A trailer's jockey wheel trails behind the jack's leg between two arms, one welded to each side of the leg. This is the right one. Datum: the leg's axis and its lower end.

- The leg is an upright tube, 41.3 mm in diameter.
- The wheel's axle is an M12 bolt, 205 mm behind the axis and 20 mm below the datum.
- The wheel is 250 mm in diameter and 60 mm wide. It turns on a sleeve whose ends are 42 mm to either side of the leg's centre plane; the arm clamps against one.
- The jack's 48.3 mm outer tube comes down to 40 mm above the datum, where it should stop against the arm.
- The wheel carries 1.5 kN, shared by two arms.
- Mud and stones; 1,000 a year.

The arm must step outwards from the leg to the sleeve, and one bend in a flat plate does that. I laser cut it from 6.35 mm S355.

The front part lies at 28 degrees and touches the leg at a tangent, so there is a groove for weld on both sides of the contact. After the bend, the arm runs straight back with its inner face 42 mm from the centre plane. That leaves 12 mm beside the wheel.

The strip is 40 mm high. It starts level with the leg's lower end, so its top edge is where the outer tube stops. Behind the leg it slopes down to a rounded eye with a 13 mm hole for the axle. Half the load, 750 N, acts 215 mm from the contact with the leg. That is 161 N·m on 1,693 mm³, or 95 MPa. The welded fork is zinc plated.

The model, in CadQuery:

```python
"""Right fork arm. Leaves the leg at a tangent; the left arm is the right one with its drop reversed, turned over.

The origin is on the leg's axis, 20 mm above its lower end; Y points to the rear and Z up.
"""

from math import atan2, cos, pi, radians, sin, tan
import cadquery as cq

thick_plate = 6.35
leg_d = 41.275
leg_z = 145
fork_h, fork_half, fork_flare, trail = 40, 42, 28, 205
jockey_r = 125
axle_hole = 13
bend_r = 8


def polar(centre, r, angle):
    """Point at a radius and an angle from a centre."""
    return (centre[0] + r * cos(angle), centre[1] + r * sin(angle))


flare = radians(fork_flare)
knee = (fork_half - leg_d / 2 / cos(flare)) / tan(flare)
root = -18
axle = (trail, jockey_r - leg_z - fork_h / 2)

# Bent sheet, seen from above
bend = (fork_half - bend_r, knee + bend_r * tan(flare / 2))
outer_r = bend_r + thick_plate
end = (fork_half - (knee - root) * tan(flare), root)
sheet = (
    cq.Workplane("XY")
    .moveTo(fork_half, trail + fork_h)
    .lineTo(*polar(bend, bend_r, 0))
    .threePointArc(polar(bend, bend_r, -flare / 2), polar(bend, bend_r, -flare))
    .lineTo(*end)
    .lineTo(*polar(end, thick_plate, -flare))
    .lineTo(*polar(bend, outer_r, -flare))
    .threePointArc(polar(bend, outer_r, -flare / 2), polar(bend, outer_r, 0))
    .lineTo(fork_half + thick_plate, trail + fork_h)
    .close()
    .extrude(2 * fork_h, both=True)
)

# Side outline, dropping to a round end at the axle
half_h = fork_h / 2
drop = atan2(-axle[1], axle[0] - (knee + 25))
turn = (knee + 25 - fork_h * tan(drop / 2), -fork_h)
up = pi / 2
outline = (
    cq.Workplane("YZ")
    .moveTo(2 * root, half_h)
    .lineTo(*polar(turn, fork_h + half_h, up))
    .threePointArc(
        polar(turn, fork_h + half_h, up - drop / 2),
        polar(turn, fork_h + half_h, up - drop),
    )
    .lineTo(*polar(axle, half_h, up - drop))
    .threePointArc(polar(axle, half_h, -drop), polar(axle, half_h, -up - drop))
    .lineTo(*polar(turn, fork_h - half_h, up - drop))
    .threePointArc(
        polar(turn, fork_h - half_h, up - drop / 2),
        polar(turn, fork_h - half_h, up),
    )
    .lineTo(2 * root, -half_h)
    .close()
    .moveTo(*axle)
    .circle(axle_hole / 2)
    .extrude(2 * fork_half)
)

result = sheet.intersect(outline)
```
